The second segment of a robot thumb, between two parallel hinges 38 mm apart. Datum: the near hinge.

- Near hinge: this part's end turns in a fork 12.6 mm wide, on a 3 mm pin with two bushes 4.5 mm outside.
- Far hinge: the fingertip's end is 11 mm wide, 12.5 over its bushes' flanges, with a 5.4 mm radius. Its 3 mm pin, 16 mm long, is held fast in this part. A cap 2.3 mm wide on the middle of the pin carries the angle magnet. This part keeps it from turning, by a flat 3.9 mm behind the pin's axis.
- Both bend from 0 to 90 degrees toward the palm and stop when straight.
- Two 0.8 mm cords come round a 10 mm pulley on the near hinge, 2.45 mm off centre, and end in this part. They pull 240 N.
- Two more, in 1.5 mm sheaths, go on to the fingertip; the sheaths end here. A 0.9 mm sensor cable comes in over each hinge and ends on the touch board.
- Palm side: a touch board 9.8 x 22 x 0.8 mm under a replaceable rubber pad 10 mm wide. The board's nose, 6.8 mm wide, reaches 3 mm further along the channel toward the near hinge.
- Load: 7.85 N, 58 mm from the datum.
- Room: 18 x 18 mm across. 100 a year.

Cords, sheaths, cable and board all have to be laid in and renewed, so the link is a trough, open on the palm side and closed by its pad. It is 16 mm wide and 15.5 deep, with a 7.4 mm channel over a 1.4 mm back.

Two ribs stand in the channel. Behind the first, 3.4 mm long, the driving cords are anchored. The second, 4.5 mm long, has two sockets where the sheaths end and their cords run on. A lane beside the ribs, 3.5 mm wide, passes the two sheaths at the first and the fingertip's cable at the second.

The near end is an 11 mm tongue; the far end is a fork with 1.7 mm cheeks, reamed 0.03 mm under the pin. A 45-degree notch at each end leaves room for 90 degrees of bend with a neighbour notched alike. Square faces at the back are the straight stop. They stand 0.2 mm apart when straight, so the near hinge stops 1.3 degrees past it and the far one 1.5.

The pad's recess is 24 x 10.2 mm, with grooves 0.6 mm deep in its sides for the pad's beads. A disc cutter makes them.

7075 is milled, tumbled and anodised. At 100 a year a casting tool wouldn't pay, and the bores need reaming anyway.

The model, in CadQuery:

```python
"""Thumb middle link."""

import math
import cadquery as cq

THUMB_MIDDLE_L = 38
LINK_W, LINK_FRONT, THUMB_BACK = 16, 7, 8.5
BACK_R, FRONT_R = 4, 1.5
EAR_R, HINGE_GAP = 5.4, 0.2  # ears, pulleys and caps make one barrel
EAR_FILLET = 1.3  # where an ear meets its notch, the cutter's radius stays
FORK_W, TONGUE_W, CHANNEL_W = 12.6, 11, 7.4
FLOOR_T, FORK_DEPTH, POCKET_R = 1.4, 5.8, 1.6
RIB_X, RIB_L = -0.2, 3.4  # ribs in the channel leave a lane beside them
ANCHOR_Z, ANCHOR_TOP, ANCHOR_Y, ANCHOR_D, CORD_FLARE = 7, 2.2, 4.1, 1.7, 0.4  # a cord enters every anchor by a flared mouth
STOP_BACK, STOP_L, STOP_TOP, STOP_Y = 19, 4.5, -4.6, (-3, 1)  # sheath stop, from the next hinge
SOCKET_D, SOCKET_DEPTH, CORD_HOLE = 1.6, 3, 1.1  # drilled with long-series drills, through a bush of the jig that reaches into the channel
RECESS_W, RECESS_DEPTH, RECESS_END, RECESS_R = 10.2, 1.4, 7, 1.3  # a pad's recess ends in a wall, so far from each hinge
SNAP_DEPTH, SNAP_H, SNAP_PLAY, SNAP_CUTTER_D = 0.6, 0.7, 0.05, 6  # the grooves in which a pad's beads catch
TOUCH_W, TOUCH_T, TOUCH_LONG, TOUCH_PLAY = 9.8, 0.8, 22, 0.1  # each board has a pocket of its own under the recess
FLANK_CUTTER_R, FLANK_DEPTH, SWEEP_DROP, SWEEP_BOW, PIN_RING_R = 0.75, 0.25, 8.5, 0.07, 2.4  # the crease that sweeps over a middle link's flanks, and the ring round the thumb's pins
PIN_D = 3
LEAD_IN = 0.3
PRESS = 0.03
BUSH_D = 4.5
LANE_X = 2.45
RING_FLAT = 3
CAP_WALL, CAP_PLAY = 0.8, 0.1  # the cap rides on the pin, and a flat of its own lies on a fin in the fork
FIN_TOP = RING_FLAT + CAP_PLAY + CAP_WALL
FIN_X = (0.2, 1.1)
FIN_END = 2.5
FIN_ROOT = 3.8


def block(x0, x1, y0, y1, z0, z1):
    """A box between its faces."""
    return cq.Workplane("XY", origin=(x0, y0, z0)).box(x1 - x0, y1 - y0, z1 - z0, centered=False)


def blends(r, fillet):
    """Ends (y, z) of the fillets between a hinge's circle and its notch, from back to front.

    A positive fillet lies above the notch's edges, a negative one below them.
    """
    reach = r + abs(fillet)
    gap = HINGE_GAP / 2
    h = gap + fillet
    t = math.sqrt(reach**2 - h**2)
    back_line, back_circle = (t, gap), (t * r / reach, h * r / reach)

    # the front edge of the notch rises at 45 degrees
    s = math.sqrt(0.5)
    d = gap * s
    h = d + fillet
    t = math.sqrt(reach**2 - h**2)
    front_line = ((d - t) * s, (d + t) * s)
    front_circle = ((h - t) * s * r / reach, (h + t) * s * r / reach)
    return back_line, back_circle, front_circle, front_line


def link_profile(length, back):
    """A link from the side: square stops at the back, a notch of 45 degrees at each end in front."""
    gap = HINGE_GAP / 2
    near = blends(EAR_R, -EAR_FILLET)
    far = [(y, length - z) for y, z in near]
    return (
        cq.Workplane("YZ")
        .moveTo(back, gap)
        .lineTo(*near[0])
        .tangentArcPoint(near[1], relative=False)
        .threePointArc((0, -EAR_R), near[2])
        .tangentArcPoint(near[3], relative=False)
        .lineTo(-LINK_FRONT, LINK_FRONT + gap)
        .lineTo(-LINK_FRONT, length - LINK_FRONT - gap)
        .lineTo(*far[3])
        .tangentArcPoint(far[2], relative=False)
        .threePointArc((0, length + EAR_R), far[1])
        .tangentArcPoint(far[0], relative=False)
        .lineTo(back, length - gap)
        .close()
    )


def ear_room(back, side):
    """What each flank of a link gives up to the fork that carries it."""
    gap, far = HINGE_GAP / 2, 1.5 * back
    r = EAR_R + HINGE_GAP
    ends = blends(r, EAR_FILLET - HINGE_GAP)
    return (
        cq.Workplane("YZ", origin=(side * TONGUE_W / 2, 0, 0))
        .moveTo(far, -far)
        .lineTo(far, gap)
        .lineTo(*ends[0])
        .tangentArcPoint(ends[1], relative=False)
        .threePointArc((0, r), ends[2])
        .tangentArcPoint(ends[3], relative=False)
        .lineTo(-far, far + gap)
        .lineTo(-far, -far)
        .close()
        .extrude(side * LINK_W)
    )


def flank_lines(length, back):
    """The circles (y, z, radius) along which a link's flanks are creased."""
    y0, z0 = -LINK_FRONT, length - SWEEP_DROP
    y1, z1 = back - FRONT_R, 0
    ratio = (0.25 + SWEEP_BOW**2) / (2 * SWEEP_BOW)  # radius to chord
    shift = SWEEP_BOW - ratio
    sweep = (
        (y0 + y1) / 2 - (z1 - z0) * shift,
        (z0 + z1) / 2 + (y1 - y0) * shift,
        math.hypot(y1 - y0, z1 - z0) * ratio,
    )
    return [sweep, (0, length, PIN_RING_R)]


def reamed(z, d, width):
    """A reamed bore through a width, with a lead-in at both mouths."""
    r, half = d / 2, width / 2
    return (
        cq.Workplane("XY", origin=(0, 0, z))
        .polyline([(-half, 0), (-half, r + LEAD_IN), (-half + LEAD_IN, r),
                   (half - LEAD_IN, r), (half, r + LEAD_IN), (half, 0)])
        .close()
        .revolve(360, (0, 0), (1, 0))
    )


def drilled(at, d, depth, blind=False):
    """A hole along z. A blind one ends in the drill's point."""
    r = d / 2
    if not blind:
        return cq.Workplane("XY", origin=at).circle(r).extrude(depth)
    return (
        cq.Workplane("XZ", origin=at)
        .polyline([(0, 0), (r, 0), (r, depth), (0, depth + r * math.tan(math.radians(31)))])
        .close()
        .revolve(360, (0, 0), (0, 1))
    )


length, back = THUMB_MIDDLE_L, THUMB_BACK
recess, board = length - 2 * RECESS_END, TOUCH_LONG
floor_y = back - FLOOR_T
half = CHANNEL_W / 2

# Ribs in the channel as (z from, z to, top): the cord anchor, the sheath stop
ribs = [
    (ANCHOR_Z, ANCHOR_Z + RIB_L, ANCHOR_TOP),
    (length - STOP_BACK, length - STOP_BACK + STOP_L, STOP_TOP),
]

part = (
    block(-LINK_W / 2, LINK_W / 2, -LINK_FRONT, back, -EAR_R, length + EAR_R)
    .edges("|Z and >Y").fillet(BACK_R)
    .edges("|Z and <Y").fillet(FRONT_R)
    .intersect(link_profile(length, back).extrude(LINK_W, both=True))
)

for side in (1, -1):
    part = part.cut(ear_room(back, side))
    for y, z, r in flank_lines(length, back):
        centre = cq.Vector(side * (LINK_W / 2 + FLANK_CUTTER_R - FLANK_DEPTH), y, z)
        part = part.cut(cq.Solid.makeTorus(r, FLANK_CUTTER_R, centre, cq.Vector(1, 0, 0)))

# The channel from the palm side, round the ribs
channel = block(-half, half, floor_y - LINK_W, floor_y, -2 * EAR_R, length - FORK_DEPTH + POCKET_R)
for z0, z1, _ in ribs:
    channel = channel.cut(block(RIB_X, LINK_W, -LINK_W, LINK_W, z0, z1))
channel = (
    channel.edges("|Y")
    .edges(cq.selectors.BoxSelector(
        (half - 0.1, -LINK_W, ANCHOR_Z - 1),
        (half + 0.1, LINK_W, length - STOP_BACK + STOP_L + 1),
    ))
    .fillet(POCKET_R)
)
part = part.cut(channel)

# The fin keeps the hinge cap and its magnet from turning, and leaves the sensor cable a way beside it
fork_room = (
    block(-FORK_W / 2, FORK_W / 2, floor_y - LINK_W, floor_y, length - FORK_DEPTH, length + 2 * EAR_R)
    .edges("|Y").fillet(POCKET_R)
    .cut(block(*FIN_X, FIN_TOP, FIN_TOP + back, length - FIN_ROOT, length + FIN_END))
)
part = part.cut(fork_room)

for z0, z1, top in ribs:
    part = part.cut(block(-half, half, top - LINK_W, top, z0 - POCKET_R, z1 + POCKET_R))

RECESS_Y = RECESS_DEPTH - LINK_FRONT  # the recess's floor, which is level with the touch board's comb
for floor, depth, width, long, r in (
    (RECESS_Y + TOUCH_T, TOUCH_T, TOUCH_W + 2 * TOUCH_PLAY, board + 2 * TOUCH_PLAY, RECESS_R),
    (RECESS_Y, RECESS_DEPTH, RECESS_W, recess, RECESS_R),
    # what a disc cutter sweeps between the recess's end walls
    (RECESS_Y, SNAP_H, RECESS_W + 2 * SNAP_DEPTH, recess - 4 * SNAP_PLAY, SNAP_CUTTER_D / 2),
):
    part = part.cut(
        block(-width / 2, width / 2, floor - depth, floor, (length - long) / 2, (length + long) / 2)
        .edges("|Y").fillet(r)
    )

part = part.cut(reamed(0, BUSH_D, TONGUE_W)).cut(reamed(length, PIN_D - PRESS, LINK_W))

RIB_HOLE_X = LANE_X - 0.4

# The hole behind which a cord is knotted. The point of a wider drill flares its mouth.
clear = POCKET_R / 2
part = part.cut(
    drilled((RIB_HOLE_X, ANCHOR_Y, ANCHOR_Z - clear), ANCHOR_D + 2 * CORD_FLARE, clear + 0.2, blind=True)
).cut(drilled((RIB_HOLE_X, ANCHOR_Y, ANCHOR_Z), ANCHOR_D, RIB_L + 0.5))

# A sheath's seat, deeper than a cord ever slackens, with the hole for the cord through the wall
stop_z = length - STOP_BACK
for y in STOP_Y:
    part = part.cut(
        drilled((RIB_HOLE_X, y, stop_z - 0.3), SOCKET_D, SOCKET_DEPTH + 0.3, blind=True)
    ).cut(drilled((RIB_HOLE_X, y, stop_z + SOCKET_DEPTH), CORD_HOLE, STOP_L - SOCKET_DEPTH + 0.3))

result = part
```
